A washing head hangs by two pins in upright slots of a sheet arm. This is the rear pin, which only bears; the front one locates.

- The head is acetal, with an M3 thread 8.5 mm deep in a flat side face.
- The arm is 4 mm thick and stands 0.1 mm off that face. Its slot is 5.8 mm wide, open at the top, with 2 mm radii at the bottom.
- The pin slides up and down the slot at each dip and must keep the head from moving sideways off the arm.
- Staff hang the head from above, by feel.
- Worst load: 40 N across the pin, at the middle of the arm.
- Wet with buffer, wiped with ethanol.
- Each washer has two heads, so 2,000 a year.

Turned stainless suits a small round part that slides wet. The neck is 5 mm thick, 0.8 mm less than the slot, so it never fights the front pin for position. It is 4.2 mm long, which gives the 4 mm arm 0.2 mm of play.

The collar is 12 mm across, over twice the slot's width, and holds the head to the arm. Its underside is flat out to 9 mm and then slopes back 1.5 mm, so the arm's edge finds the gap when the head is lowered by feel.

The neck's shoulder seats on the acetal. A relief 1.1 mm wide and 2.3 mm thick lets the thread run out before it. That is the weakest section: at its inner end 40 x 3.2 / (π x 2.3³ / 32) = 107 MPa, below yield. A slot 1.5 mm wide in the end takes a screwdriver.

CAD program (FreeCAD, mm):

```python
"""Head pin."""

import FreeCAD as App
import Part
from FreeCAD import Vector

PIN_D = (6.5, 5)
PIN_PLAY = 0.2
PIN_FACE, PIN_HEAD, PIN_THREAD = 9, (12, 3), 7.5
DRIVE_SLOT = (1.5, 1.2)
ARM_T = 4


def turned(*profile):
    """A body of revolution about z from points (diameter, z)."""
    points = [Vector(d / 2, 0, z) for d, z in profile]
    face = Part.Face(Part.makePolygon(points + points[:1]))
    return face.revolve(Vector(0, 0, 0), Vector(0, 0, 1), 360)


def tube(d, bore, length):
    return turned((bore, 0), (d, 0), (d, length), (bore, length))


PIN_NECK = ARM_T + PIN_PLAY
PIN_PROFILES = [[(2.2, -PIN_THREAD), (3, 0.4 - PIN_THREAD), (3, 0), (d, 0), (d, PIN_NECK), (PIN_FACE, PIN_NECK),
                 (PIN_HEAD[0], PIN_NECK + (PIN_HEAD[0] - PIN_FACE) / 2), (PIN_HEAD[0], PIN_NECK + PIN_HEAD[1])] for d in PIN_D]
PIN_RELIEF = (2.3, -1.1, 1.1)
profile = PIN_PROFILES[1]
relief = PIN_RELIEF

tip, top, (d, start, width) = profile[0][1], profile[-1][1], relief
part = turned((0, tip), *profile, (0, top))
part = part.cut(tube(20, d, width).translated(Vector(0, 0, start)))
slot_width, slot_depth = DRIVE_SLOT
part = part.cut(Part.makeBox(20, slot_width, slot_depth, Vector(-10, -slot_width / 2, top - slot_depth)))

result = part.removeSplitter()
Part.show(result)
```
